I need a connector that turns a beam's pin hole into a stud, for a building toy that children take apart by hand. Take the beam's top face as zero. The beam is ABS and 7.8 mm thick, with a 4.9 mm hole and a 6.2 mm counterbore, 0.8 mm deep, in both faces. What sits on top has a plain round socket of 4.75 to 4.78 mm bore, 1.9 mm deep, and must stay on firmly.

The connector has to resist a straight 10 N pull, which is what it takes to lift a tile off the piece above, yet a child must still be able to pull it out. It should not spin loosely. Indoor use. Eight go into each toy, so 400,000 a year.

The pin must hold 10 N and still let go to fingers, so it needs a snap with a ramp on both sides. Acetal springs well and moulds in one piece. The mould parts lengthwise, with the slit along its pull and a core pin from each end.

The lower end is a 4.8 mm tube with a slit 1.2 mm wide and 6 mm deep. Two beads, 5.2 mm across, squeeze through the 4.9 mm hole and open in the far counterbore, at an estimated 15 N. Two narrow ridges, 4.93 mm across, rub in the hole and damp turning.

A 6 mm collar fills the upper counterbore's depth and stands 0.9 mm proud of the beam. Above it is the stud, 4.8 mm across and 1.7 mm high, with a lead-in. The pin is hollow right through, about 2.9 mm at its ends, so the stud gives a little in a socket that is 0.02 to 0.05 mm too small.

The part in FreeCAD (millimetres):

```python
"""Stud pin, with the stud up. z = 0 lies 0.1 mm above the beam's top face."""

import math
import FreeCAD as App
import Part
from FreeCAD import Vector

PITCH = 8
STUD_D, STUD_H = 4.8, 1.7
PLAY = 0.1  # the pin's tip ends this far short of a full pitch, level with the beam's lower face
DRAFT = 0.7
LEAD_IN = 0.25
PIN_D, PIN_BORE = 4.8, 2.9
COLLAR_D = 6
COLLAR_L = 1.8
LIP_H, LIP_W, LIP_BACK, LIP_FRONT, LIP_L = 0.2, 2, 0.3, 0.5, 0.85
SLIT_W, SLIT_L = 1.2, 6
RIDGE_W, RIDGE_D = 0.8, 4.93
FLANGE_H = 0.8  # the collar's top over z = 0, which is 0.9 over the beam


def lean(height):
    """How far a drafted wall leans over this height."""
    return height * math.tan(math.radians(DRAFT))


def peg(diameter, length):
    """A peg or stud up from z = 0, with a lead-in at its end."""
    body = Part.makeCylinder(diameter / 2, length)
    rim = [e for e in body.Edges if e.CenterOfMass.z > length - 1e-4]
    return body.makeChamfer(LEAD_IN, rim)


def lips(diameter, height, width):
    """Two beads on the +X and -X sides of a slit pin, up from z = 0, with a ramp to pull out and a ramp to push in."""
    radius = diameter / 2
    profile = Part.makePolygon([
        Vector(0, 0, 0),
        Vector(radius, 0, 0),
        Vector(radius + height, 0, LIP_BACK),
        Vector(radius + height, 0, LIP_L - LIP_FRONT),
        Vector(radius - 0.1, 0, LIP_L),
        Vector(0, 0, LIP_L),
        Vector(0, 0, 0),
    ])
    beads = Part.Face(profile).revolve(Vector(0, 0, 0), Vector(0, 0, 1), 360)
    return beads.common(Part.makeBox(2 * diameter, width, LIP_L, Vector(-diameter, -width / 2, 0)))


def pin_end(units):
    """One end of a friction pin, up from the collar's middle: a slit tube with two ridges, and two lips for each beam."""
    tip = units * PITCH - PLAY
    ridges = Part.makeCylinder(RIDGE_D / 2, tip - 2).common(
        Part.makeBox(RIDGE_D + 1, RIDGE_W, tip - 2, Vector(-(RIDGE_D + 1) / 2, -RIDGE_W / 2, 0)))
    tube = Part.makeCylinder(PIN_D / 2, tip - 0.2)
    nose = Part.makeCone(PIN_D / 2, PIN_D / 2 - 0.2, 0.2, Vector(0, 0, tip - 0.2))
    beads = [lips(PIN_D, LIP_H, LIP_W).translated(Vector(0, 0, tip - LIP_L - k * PITCH)) for k in range(units)]
    end = ridges.multiFuse([tube, nose] + beads).removeSplitter()

    # slit with a round end, open at the tip
    r = SLIT_W / 2
    low = tip - SLIT_L - (units - 1) * PITCH + r
    high = tip + 1
    a, b = Vector(-r, -PIN_D, low), Vector(r, -PIN_D, low)
    c, d = Vector(r, -PIN_D, high), Vector(-r, -PIN_D, high)
    outline = Part.Wire([
        Part.Arc(a, Vector(0, -PIN_D, low - r), b).toShape(),
        Part.LineSegment(b, c).toShape(),
        Part.LineSegment(c, d).toShape(),
        Part.LineSegment(d, a).toShape(),
    ])
    slit = Part.Face(outline).extrude(Vector(0, 2 * PIN_D, 0))
    return end.cut(slit)


def pin_bore(length):
    """The drafted core of one end."""
    return Part.makeCone(PIN_BORE / 2 - lean(length), PIN_BORE / 2, length)


def flipped(shape):
    """The shape turned to point down from z = 0."""
    return shape.rotated(Vector(0, 0, 0), Vector(1, 0, 0), 180)


collar = Part.makeCylinder(COLLAR_D / 2, COLLAR_L / 2 + FLANGE_H, Vector(0, 0, -COLLAR_L / 2))
pin = collar.fuse(peg(STUD_D, FLANGE_H + STUD_H)).removeSplitter()
pin = pin.fuse(flipped(pin_end(1))).removeSplitter()
pin = pin.cut(flipped(pin_bore(PITCH)))
pin = pin.cut(pin_bore(FLANGE_H + STUD_H))

result = pin.removeSplitter()
Part.show(result)
```
